- Front wall of the oil-filled case round an underwater camera's tilt gearmotor. It carries the gearmotor, seals its shaft and hangs the drive from a deck.
- Datum: shaft axis; depth measured outward from the case joint; x along the joint, away from the motor.
- Case: 148 × 74, centred at x −42, with an O-ring in its own face and six M4 threads at x 22, −42 and −106, 31.5 either side.
- Gearbox behind the joint: four M4 threads on 48 × 30, centred at x −11.
- Spindle: socket 18 across, at depth 1.5 to 19.5; then a 10 mm stem.
- Two shaft seals, 10 × 22 × 7, back to back; the outer one is pressed in under oil, so that no air is shut in between their lips.
- The camera's axle ends at depth 38.
- Deck underside: 37 above the shaft; M6 screws from above at x −18 and −75, depth 17.5.
- A zinc anode, 50 across, goes outside on one M6.
- Torque 7 N m at peak. Oil at sea pressure, 1,500 m. One a year.

Depth is the tight dimension: socket and both seals must fit in less than 38. The socket ends at 19.5 and the seals need 14, so a 35 mm lid holds them with 1.5 between and stays 3 clear of the axle.

The oil is at sea pressure, so the wall needn't resist the depth. I mill the lid from 6061-T6, to the case's outline.

A 20 mm bore clears the turning socket by 1 all round and keeps it in oil. From the outside a 22 mm pocket, 14 deep, takes both seals, which seat on the step between the two bores. The inner face is plain, because the O-ring's groove is in the case.

Ten M4 holes go through: six clamp the case and four hold the gearbox from outside. Those four open into the oil, inside the O-ring, so a nylon sealing washer goes under each head. The lid's thickness also gives room for M6 threads, 19 deep, in its top edge. These stand 57 apart, so 7 N m loads them by only 123 N. The anode's thread is blind, so no oil escapes there.

The part in CadQuery (millimetres):

```python
"""Tilt lid."""

import cadquery as cq

PORT = 12.7
DRIVE_LID_T = 35
DRIVE_BOX = (148, 74)
DRIVE_MID = -42
DRIVE_ANODE = (-75, 0)
DRIVE_MOUNT = [-18, -75]
PITCH = {3: 0.5, 4: 0.7, 5: 0.8, 6: 1, 8: 1.25, 10: 1.5, 12: 1.75, PORT: 1.27}
TAP_DRILL = {3: 2.5, 4: 3.3, 5: 4.2, 6: 5, 8: 6.8, 10: 8.5, 12: 10.2, PORT: 11.5}
CLEAR = {3: 3.4, 4: 4.5, 5: 5.5, 6: 6.6, 8: 9, 10: 11}
SIDES = (1, -1)  # either side of an axis


def corners(width, length, x=0, y=0):
    return [(x + i * width / 2, y + j * length / 2) for i in SIDES for j in SIDES]


def tap(body, face, holes, size, depth):
    return (
        body.copyWorkplane(face)
        .pushPoints(holes)
        .hole(size, depth)
        .pushPoints(holes)
        .hole(TAP_DRILL[size], depth + 2 * PITCH[size])
    )


DRIVE_SCREWS = [(DRIVE_MID + k * 64, s * 31.5) for s in SIDES for k in (-1, 0, 1)]
GEARBOX_SCREWS = corners(48, 30, x=-11)
DRIVE_TOP = [(0, x) for x in DRIVE_MOUNT]

top = cq.Workplane("XY", origin=(0, 0, DRIVE_LID_T))
side = cq.Workplane("ZX", origin=(0, DRIVE_BOX[1] / 2, DRIVE_LID_T / 2))

lid = (
    cq.Workplane("XY")
    .center(DRIVE_MID, 0)
    .box(*DRIVE_BOX, DRIVE_LID_T, centered=(True, True, False))
    .edges("|Z")
    .fillet(6)
    .copyWorkplane(top)
    .pushPoints([(0, 0)])
    .cboreHole(20, 22, 14)  # two shaft seals 10 x 22 x 7
    .pushPoints(DRIVE_SCREWS + GEARBOX_SCREWS)
    .hole(CLEAR[4])
)
lid = tap(lid, side, DRIVE_TOP, 6, 19)
lid = tap(lid, top, [DRIVE_ANODE], 6, 12)

result = lid
```
